- Core of a small underwater light: holds the LEDs, takes their 4 W of heat and closes a clear sleeve against 1.0 MPa.
- Datum: the bracket's face, z outward, x forward.
- Bracket: M3 threads at x = -9.2, y = ±7.2; two screw heads, 5.6 across and 2.4 high, at x = 0, y = ±10.3.
- Sleeve: slides on from outside and stands at z = 2 to 18.6. Bore 32 to z = 12.2, narrowing to 31 at z = 13.4, then 31 to z = 16; 40 outside.
- Cable gland: M5 x 0.5, from aft at z = 9, through the sleeve.
- LED board: 23 x 7.6 x 1, shining forward.
- The gland's lead and the board's pigtail are plugged together inside once the gland is tight. A sealed bung, 11 across and 4.5 high, closes that opening at z = 16, x = -1.5.
- Lid: 1 mm disc at z = 16, M2 screws at (5.5, ±3.9) and (-4, ±12).
- 500 a year, in sea water.

The LEDs' heat has to leave through this part, so it is 6061-T6. Bare, it would pit in sea water under the O-rings and round its stainless screws, until it leaks. So it is anodised all over, 25 µm thick and sealed. That adds about 0.01 mm to each face, and the program's sizes are those after it: the barrel and its grooves are turned 0.02 mm under in diameter, the bung's mouth is bored 0.02 mm over, and the threads are cut with taps 0.04 mm over. The anodiser's rack grips the part inside the well, below the bung's mouth, so that the bare mark it leaves stays dry. Turning gives the sleeve's seal grooves; the bay is then milled and the holes are drilled in a jig. The bung's mouth is a seal face too, but lies off the axis: it is bored to size after drilling, to Ra 1.6 µm or better, where a drill alone commonly leaves 3.2 or more.

The barrel follows the sleeve's two bores with 0.03 mm of radial play. An O-ring of 1 mm cord sits on each diameter, one below the gland's hole and one above. Because the outer ring sits on the narrower step, the sleeve's gland hole passes over it without touching the cord.

A flat bay, 8.2 mm high, lets the LED board lie on solid metal 8.5 mm forward of the axis. Behind it a 10 mm well, 13 deep, takes the plugged leads, with an 11 mm mouth for the bung. The gland's hole runs through the well into the bay.

The two M3 holes pass from end to end outside the sealed space, so their screws need no seals. Two shallow recesses in the base clear the bracket's screw heads. A 39.4 mm flange carries the sleeve.

CAD program (OpenSCAD, mm):

```openscad
// Light body.

$fn = 96;
eps = 0.01;

clear_3 = 3.4;
// O-ring cord of 1: depth and width of its groove, a fifth of squeeze
gland_depth = 0.8;
gland_width = 1.3;

lug_hole_y = 10.3;
light_d = 40;
light_core_d = 31;
light_base = 2;
light_core_end = 16;
light_mid = (light_base + light_core_end) / 2;
// the sleeve is wider up to this cone, so that its gland hole passes clear over the outer O-ring
light_mouth_d = 32;
light_step = [12.2, 13.4];
play = 0.06;
// [diameter, z]
light_body_outside = [
    [light_d - 3, 0],
    [light_d - 0.6, 1.2],
    [light_d - 0.6, light_base],
    [light_mouth_d - play, light_base],
    [light_mouth_d - play, light_step[0] - 0.4],
    [light_core_d - play, light_step[1] - 0.4],
    [light_core_d - play, light_core_end - 0.3],
    [light_core_d - 0.6, light_core_end]
];
// [bore, z]
light_seals = [[light_mouth_d, 2.6], [light_core_d, 13.9]];
led_seat_x = 8.5;
led_bay = 8.2;
light_screws = [for (side = [1, -1]) [-9.2, side * 7.2]];
light_lid_screws = [for (p = [[5.5, 3.9], [-4, 12]], side = [1, -1]) [p[0], side * p[1]]];
// once the gland is tight, its lead and the LED board's pigtail are plugged together here
well_x = -1.5;
well_d = 10;
well_deep = 13;
// shuts the well, under the lid
bung_d = 11;
bung_high = 4.5;
bung_chamfer = 0.4;

// The turned outside with the grooves for its O-rings
module turned_body() {
    rotate_extrude($fn = 192)
        difference() {
            polygon([
                [0, 0],
                for (p = light_body_outside) [p[0] / 2, p[1]],
                [0, light_core_end]
            ]);
            for (s = light_seals)
                translate([s[0] / 2 - gland_depth, s[1]])
                    square([gland_depth + 0.4, gland_width]);
        }
}

// A drilled hole from its mouth along +z: depth is that of its full diameter
module drill(d, depth, point = 118) {
    rotate_extrude()
        polygon([
            [0, -eps],
            [d / 2, -eps],
            [d / 2, depth],
            [0, depth + d / 2 / tan(point / 2)]
        ]);
}

// The major diameter of a thread
module thread(size, depth) {
    translate([0, 0, -eps])
        cylinder(d = size, h = depth + eps);
}

// A tapped hole: blind ones are drilled three pitches deeper than their thread
module tapped(size, depth, pitch) {
    drill(size - pitch, depth + 3 * pitch);
    thread(size, depth);
}

module well() {
    translate([well_x, 0, light_core_end]) {
        translate([0, 0, -well_deep])
            cylinder(d = well_d, h = well_deep + eps);
        // the mouth is a seal face, bored to Ra 1.6
        translate([0, 0, -bung_high])
            cylinder(d = bung_d, h = bung_high + eps);
        translate([0, 0, -bung_chamfer])
            cylinder(d1 = bung_d, d2 = bung_d + 2 * (bung_chamfer + eps), h = bung_chamfer + eps);
    }
}

module body_holes() {
    for (p = light_screws)
        translate([p[0], p[1], light_core_end])
            rotate([180, 0, 0])
                drill(clear_3, light_core_end + eps);

    for (p = light_lid_screws)
        translate([p[0], p[1], light_core_end])
            rotate([180, 0, 0])
                tapped(2, 4.4, 0.4);

    for (side = [1, -1])
        translate([0, side * lug_hole_y, 0])
            drill(6.2, 2.6);

    // Cable gland, through to the LED bay
    translate([-light_mouth_d / 2, 0, light_mid])
        rotate([0, 90, 0]) {
            drill(4.5, light_mouth_d / 2 + led_seat_x + eps);
            thread(5, 7.5);
        }
}

// All sizes are those after anodising, which is 0.025 thick
difference() {
    turned_body();
    translate([led_seat_x, -light_d / 2, light_mid - led_bay / 2])
        cube([light_d, light_d, led_bay]);
    well();
    body_holes();
}
```
